- Front half of a robot's round head, with openings for two eyes and a smile. 1,500 a year; visitors see it from close by.
- Datum: the head's centre; y runs back, z up. The head is a ball of radius 221 that narrows to radius 167 at z = −195.8, just over a collar.
- Rear half: meets it at y = 0. Up to y = 3.2 its edge is only the outer 1.4 mm of its wall.
- Hat band: hides the top edge from 114 up, along an axis leaning back 15°.
- Frame: upright tray flanges, drilled for M4 screws from behind, at x = ±78: y = −158, z = −116.5 and y = −182, z = 50.4.
- Eye inserts: 11.5 × 65.5, upright, at x = ±108, z = 23. Smile insert: 10 wide, from x = ±51, z = −79 down to z = −100. Each has 0.25 mm of play all round, and a flange behind the wall that reaches 4 mm past its opening.
- No screw may show. It carries only itself.

Since no screw may show, everything is held from behind. The shell is one ABS moulding with a 3 mm wall, drawn toward the front and painted.

Four bosses reach back from the wall to the tray flanges. Each is 11 mm across at its seat and cored for a threaded M4 insert, because the face comes off for service and threads cut in plastic would wear. At its foot a boss's own wall is about 2.9 mm thick, where 60% of the shell's 3 mm, or 1.8 mm, is the usual limit against sink marks on the visible side. With cores that stopped at the wall's level, the plastic at the joint would be 3.7 mm thick, and 4.0 mm where a boss meets the curved wall aslant, so four rings might show through the paint. The cores therefore run 1 mm into the shell's wall, and a groove 1 mm deep and about 2 mm wide goes round each boss's foot on the inside. That leaves 3.0 to 3.4 mm at the joint, so it shrinks much like the 3 mm wall around it.

At the side seam a lip, 1.3 mm thick and 3 mm long, slides inside the rear half's thinned edge. It lines up the two surfaces and blocks light.

The top is cut square to the hat's tilted axis at 121 mm, so the band covers the edge by 7 mm. Eyes and smile are plain openings that widen outward, so they leave the mould without slides. The dark inserts are bonded in from inside.

CAD program (OpenSCAD, mm):

```openscad
// Face shell.

$fn = 96;
SKIN_FN = 240;  // on the large rounds
eps = 0.01;

WALL = 3;
SEAM = 0.2;
FINE_DRAFT = 0.6;  // on bosses and windows
LIP = 3;  // lap between a front and a rear shell
SLAB = 7.94;  // sheet gauges
PLATE = 4.76;
DECK = 3.04;
TRAY = 1.9;
BOSS = 11;  // for the inserts
PILOT = 5.9;
SINK_CUT = 1;  // cut into the wall under a boss, against sink marks: its depth,
SINK_REACH = 2.4;  // and its reach past the boss at the seat; 2 is left at the foot
CHASSIS_Z = 62;
PILLAR_L = 140;
POST_L = 48;
COLUMN_L = 165;
CHASSIS_TOP = CHASSIS_Z + SLAB;
DECK_Z = CHASSIS_TOP + PILLAR_L;
DECK_TOP = DECK_Z + PLATE;
BODY_Z = DECK_TOP + POST_L;
BODY_TOP = BODY_Z + PLATE;
NECK_Z = BODY_TOP + COLUMN_L;
NECK_TOP = NECK_Z + DECK;
LOWER_TRAY_Z = NECK_TOP + COLUMN_L;
UPPER_TRAY_Z = LOWER_TRAY_Z + TRAY + COLUMN_L;
TRAY_SCREW_X = 78;
TRAY_SCREW_DROP = 27;
TRAY_REACH = [[LOWER_TRAY_Z, 158], [UPPER_TRAY_Z, 182]];
COLLAR_TOP = 494;
HEAD_Z = 690;
HEAD_R = 221;
CHEEK_ANGLE = 11;  // the sphere ends so far below its middle
CHEEK = [[181, 532 - HEAD_Z], [167, COLLAR_TOP + SEAM - HEAD_Z]];
EYE_X = 108;
EYE_Y = -186;
EYE_Z = 713;
EYE_SIZE = [12, 66];
SMILE_X = 51;
SMILE_Y = -198;
SMILE_Z = [611, 590];
SMILE_W = 10.5;
HAT_TILT = 15;
HEAD_RIM_H = 121;
SIDES = [1, -1];
WINDOW_REACH = 25;  // of a window's cutter, to each side of its nominal size

// An arc is [centre, signed radius, first heading, last heading].
// This one leaves p at heading a and ends at q.
function tangent_arc(p, a, q) =
    let (c = atan2(q.y - p.y, q.x - p.x),
         r = norm(q - p) / (2 * sin(c - a)))
    [p - r * [sin(a), -cos(a)], r, a, 2 * c - a];

// Points along an arc, at a depth under it, without the last one.
function arc_points(arc, inset, n, past = 0) = [
    for (i = [0 : n - 1])
        let (h = arc[2] + (arc[3] + past - arc[2]) * i / n)
        arc[0] + (arc[1] + inset) * [sin(h), -cos(h)]
];

BALL_ARC = [[0, 0], -HEAD_R, 60 - 90, -CHEEK_ANGLE - 90];
CHEEK_ARC = tangent_arc(HEAD_R * [cos(CHEEK_ANGLE), -sin(CHEEK_ANGLE)], BALL_ARC[3], CHEEK[0]);
JAW_ARC = tangent_arc(CHEEK[0], CHEEK_ARC[3], CHEEK[1]);

// Half the head's section, from the top down: a ball, then tangent arcs.
// It runs on past the lower edge.
module skin(inset = 0) {
    points = concat(
        arc_points(BALL_ARC, inset, 48),
        arc_points(CHEEK_ARC, inset, 16),
        arc_points(JAW_ARC, inset, 8, past = 2)
    );
    polygon(concat(points, [[0, points[len(points) - 1].y], [0, points[0].y]]));
}

// The section between two depths under the skin.
module layer(outer, inner) {
    difference() {
        skin(outer);
        skin(inner);
    }
}

module head_body(inset = 0) {
    rotate_extrude($fn = SKIN_FN) skin(inset);
}

// A round that widens by its draft along z.
module peg(d, length, start = 0, draft = FINE_DRAFT) {
    translate([0, 0, start])
        cylinder(h = length, r1 = d / 2, r2 = d / 2 + length * tan(draft));
}

module head_seats() {
    for (tray = TRAY_REACH, s = SIDES)
        translate([s * TRAY_SCREW_X, -tray[1], tray[0] - TRAY_SCREW_DROP - HEAD_Z])
            rotate([90, 0, 0])
                children();
}

// Bosses for inserts, from their seats into the wall, cored right through.
module bosses() {
    difference() {
        intersection() {
            head_seats() peg(BOSS, 60);
            head_body(WALL / 2);
        }
        head_seats() peg(PILOT, 60 + eps, start = -eps, draft = -FINE_DRAFT);
    }
}

// Shallow rounds in the wall's inside. Each is the floor of a boss's core,
// and a groove about the boss's foot.
module sink_cuts() {
    intersection() {
        head_seats() peg(BOSS + 2 * SINK_REACH, 60, draft = -FINE_DRAFT);
        head_body(WALL - SINK_CUT);
    }
}

// What the head's wall keeps above its bevelled lower edge.
module head_rim() {
    r = CHEEK[1].x;
    z = CHEEK[1].y;
    polygon([[0, z], [r - 6, z], [r + 54, z + 7], [300, z + 7], [300, 300], [0, 300]]);
}

// A strip of the shell's section at the side seam, drawn out past it.
module lip() {
    z = CHEEK[1].y + 3;
    for (side = [0, 1])
        mirror([side, 0, 0])
            translate([0, LIP, 0])
                rotate([90, 0, 0])
                    linear_extrude(LIP + 1)
                        intersection() {
                            layer(WALL / 2 + 0.1, WALL - 0.1);
                            translate([0, z]) square([300, HEAD_RIM_H - z]);
                        }
}

module head_half() {
    difference() {
        rotate_extrude($fn = SKIN_FN)
            intersection() {
                layer(0, WALL);
                head_rim();
            }
        // the other half
        translate([-400, -SEAM, -400]) cube([800, 800, 800]);
        // the rim inside the hat band
        rotate([-HAT_TILT, 0, 0])
            translate([-400, -400, HEAD_RIM_H])
                cube([800, 800, 400]);
    }
    lip();
}

// A round of a window's cutter, which has its radius at z = 0.
module window_round(r) {
    grow = WINDOW_REACH * tan(FINE_DRAFT);
    cylinder(h = 2 * WINDOW_REACH, r1 = r - grow, r2 = r + grow, center = true);
}

module eye_prism(side) {
    r = EYE_SIZE[0] / 2;
    translate([side * EYE_X, EYE_Y, EYE_Z - HEAD_Z])
        rotate([90, 0, 0])
            hull()
                for (s = SIDES)
                    translate([0, s * (EYE_SIZE[1] / 2 - r), 0])
                        window_round(r);
}

module smile_prism() {
    rise = SMILE_Z[0] - SMILE_Z[1];
    r = (SMILE_X * SMILE_X + rise * rise) / (2 * rise);
    angle = asin(SMILE_X / r);
    w = SMILE_W / 2;
    grow = WINDOW_REACH * tan(FINE_DRAFT);
    translate([0, SMILE_Y, SMILE_Z[1] - HEAD_Z + r])
        rotate([90, 0, 0]) {
            rotate([0, 0, -90 - angle])
                rotate_extrude(angle = 2 * angle, $fn = SKIN_FN)
                    polygon([
                        [r - w + grow, -WINDOW_REACH],
                        [r + w - grow, -WINDOW_REACH],
                        [r + w + grow, WINDOW_REACH],
                        [r - w - grow, WINDOW_REACH]
                    ]);
            for (s = SIDES)
                rotate([0, 0, -90 + s * angle])
                    translate([r, 0, 0])
                        window_round(w);
        }
}

module face_shell() {
    difference() {
        union() {
            difference() {
                head_half();
                sink_cuts();
            }
            bosses();
        }
        for (side = SIDES) eye_prism(side);
        smile_prism();
    }
}

face_shell();
```
